At the front of a robot's wrist, one piece must hold the last motor and its gear in line and close the wrist body. Positions count forward from the wrist's centre. The body's nose ends at 62 mm, with four M5 threads on a 78 mm circle. Its last 10 mm are reduced to 86.85 mm across. The motor's face also lies at 62 mm and looks forward, with a 50 mm pilot and four M5 screws on a 70 mm circle. The gear's case, 79 mm across, seats at 74 mm with eight M4 screws on a 70.5 mm circle, and goes in last. The piece passes on 44 Nm of torque and about 150 Nm of bending in a crash stop. Weight here costs payload, and dust must stay out to IP54. The shop will make 400 a year.

Motor and gear must share one axis, so a single 12 mm web carries both. The motor's 50 mm bore runs right through it, and the gear's 79 mm seat lies in front. Both bores can therefore be cut from the front in one chucking.

Weight this far out calls for aluminium, 6061-T6 turned from bar. The M4 threads run through the full web, three diameters deep, so they hold without inserts.

The circles of 70, 70.5 and 78 mm nearly coincide, so I stagger the screws round the ring. The four that fix the piece to the body are sunk until their heads lie 1 mm below the gear's seat. They are driven before the gear goes in. At about 10 kN each and 0.15 friction they slip at 230 Nm, well over the 44 Nm.

A skirt with an 87 mm bore reaches back over the reduced nose and shields the joint from dust, but doesn't seal it. It stops 0.2 mm short of the step, so the piece seats on the nose's face. The four sunk holes also stay open in front, 4 mm wide beside the gear, and lead to both joints. For IP54 the nose's face and the gear's seat are therefore bedded in silicone, and the M4 screws are set with thread locker, as their threads run through to the motor's room. Even if the silicone halves the friction, the body's screws hold 117 Nm. A small reamed hole underneath takes the zeroing gauge.

CAD program (FreeCAD, mm):

```python
"""Wrist end. z counts forward from the wrist's centre, and -y is down."""

import math
import FreeCAD as App
import Part
from FreeCAD import Vector

STOCK = 3  # meant for castings; on this turned piece it only lets the counterbores' cutter start above the face
LEAD = 0.5  # lead-in chamfer
CLEAR = {3: 3.4, 4: 4.5, 5: 5.5, 6: 6.6, 8: 9, 10: 11, 12: 13.5}
ZERO_D = 4
NOSE = 62
NOSE_SPIGOT = 87
SKIRT = 10
END_D, END_FLOOR, END_FRONT = 92, 74, 88


def sin(degrees):
    return math.sin(math.radians(degrees))


def cos(degrees):
    return math.cos(math.radians(degrees))


def ring(count, across, start=0):
    return [(across / 2 * cos(start + 360 * k / count), across / 2 * sin(start + 360 * k / count)) for k in range(count)]


def holes(z, at, d, depth, sink=None):
    """Holes down into the face at z. sink: a counterbore's diameter and depth."""
    tools = []
    for x, y in at:
        tool = Part.makeCylinder(d / 2, depth + 1, Vector(x, y, z - depth))
        if sink:
            wide, deep = sink
            tool = tool.fuse(Part.makeCylinder(wide / 2, deep + STOCK + 1, Vector(x, y, z - deep)))
        tools.append(tool)
    return tools


# AC servo motor, 60 frame 200 W
MOTOR_PILOT = 50
MOTOR_HOLES = ring(4, 70, 45)

# strain wave reducer size 17, 50:1
REDUCER_CASE = 79
REDUCER_BOLTS = ring(8, 70.5, 22.5)

END_SCREWS = ring(4, 78)


def hand_zero(across, z):
    """The zeroing gauge's hole, underneath (15 degrees off -y) and between the screws"""
    out = Vector(sin(15), -cos(15), 0)
    deep = 4
    return Part.makeCylinder(ZERO_D / 2, deep + 1, out * (across / 2 + 1) + Vector(0, 0, z), out * -1)


SKIRT_END = NOSE - SKIRT + 0.2
# corners (radius, z)
WRIST_END = [
    (END_D / 2, SKIRT_END),
    (END_D / 2, END_FRONT - 1.5),
    (END_D / 2 - 1.5, END_FRONT),
    (REDUCER_CASE / 2 + LEAD, END_FRONT),
    (REDUCER_CASE / 2, END_FRONT - LEAD),
    (REDUCER_CASE / 2, END_FLOOR),
    (MOTOR_PILOT / 2, END_FLOOR),
    (MOTOR_PILOT / 2, NOSE + LEAD),
    (MOTOR_PILOT / 2 + LEAD, NOSE),
    (NOSE_SPIGOT / 2, NOSE),
    (NOSE_SPIGOT / 2, SKIRT_END + LEAD),
    (NOSE_SPIGOT / 2 + LEAD, SKIRT_END),
]
END_HOLES = {
    "screws": holes(END_FRONT, END_SCREWS, CLEAR[5], END_FRONT - NOSE + 0.5, sink=(9, END_FRONT - NOSE - 6)),
    "reducer taps": holes(END_FLOOR, REDUCER_BOLTS, 4, END_FLOOR - NOSE + 0.5),
    "motor taps": holes(END_FLOOR, MOTOR_HOLES, 5, END_FLOOR - NOSE + 0.5),
}
END_ZERO = hand_zero(END_D, (NOSE + END_FLOOR) / 2)


def turned(profile):
    """Revolves corners (radius, z) about the z axis."""
    points = [Vector(r, 0, z) for r, z in profile]
    face = Part.Face(Part.makePolygon(points + points[:1]))
    return face.revolve(Vector(0, 0, 0), Vector(0, 0, 1), 360)


result = turned(WRIST_END)
for tools in END_HOLES.values():
    result = result.cut(tools)
result = result.cut(END_ZERO)
Part.show(result)
```
